- Two posts, left and right, carry a lower channel under an upper one on a crane adapter.
- Datum: mid-height of the upper channel.
- Both channels are 272 mm high. The lower one's middle is 483 mm below the datum.
- Each post is welded to the flat outer sides of both channels.
- The crane pulls the lower channel fore and aft with up to 10 kN, shared by the two posts.
- Outdoors, within reach of hands.
- 120 a year.

The pull bends the post fore and aft, most where it leaves the upper channel: 5 kN × 347 mm = 1.7 kN·m. A rectangular tube set with its deep side that way suits the load. In 40 × 80 × 4 mm S355 the stress is about 100 MPa, less than a third of yield.

The tube is sawn, with no other machining. Both ends are mitred at 40°, with the long side against the channels. That side is 618 mm long, so it covers the lower channel's full height and 130 mm of the upper one, while the outer corners are cut back. On its centreline the post measures 584 mm.

The sawn ends are brushed by hand to a 0.2 mm radius, and the post is painted after welding.

The part in FreeCAD (millimetres):

```python
"""Adapter post. z runs up from the middle of the lower mitre, 607 mm below the datum; x points away from the channels."""

import math
import FreeCAD as App
import Part
from FreeCAD import Vector

BRUSHED = 0.2  # the radius that a deburring brush gives the sawn ends
POST_W = 40
POST_DEPTH = 80
POST_WALL = 4
POST_ENDS = (-676, -92)  # heights on the centreline, from a pivot 69 mm above the datum
POST_MITRE = 40


def tan(angle):
    return math.tan(math.radians(angle))


def along_z(edge):
    return abs(edge.tangentAt(edge.FirstParameter).z) > 0.999


def rounded_bar(width, depth, radius, length):
    """A bar along z, 100 mm too long at each end."""
    bar = Part.makeBox(width, depth, length + 200, Vector(-width / 2, -depth / 2, -100))
    return bar.makeFillet(radius, [e for e in bar.Edges if along_z(e)])


def tube(width, depth, wall, length):
    outside = rounded_bar(width, depth, 1.5 * wall, length)
    inside = rounded_bar(width - 2 * wall, depth - 2 * wall, 0.5 * wall, length)
    return outside.cut(inside)


def sawn(stock, length, start=0, end=0, edge=0):
    """A length of stock along z; its ends are mitred about y, and their edges rounded by edge."""
    profile = Part.makePolygon([
        Vector(-100, -100, -100 * tan(start)),
        Vector(100, -100, 100 * tan(start)),
        Vector(100, -100, length + 100 * tan(end)),
        Vector(-100, -100, length - 100 * tan(end)),
        Vector(-100, -100, -100 * tan(start)),
    ])
    between_cuts = Part.Face(profile).extrude(Vector(0, 200, 0))
    bar = stock.common(between_cuts).Solids[0]
    if edge:
        bar = bar.makeFillet(edge, [e for e in bar.Edges if not along_z(e)])
    return bar


length = POST_ENDS[1] - POST_ENDS[0]
result = sawn(tube(POST_W, POST_DEPTH, POST_WALL, length), length, POST_MITRE, -POST_MITRE, BRUSHED)
Part.show(result)
```
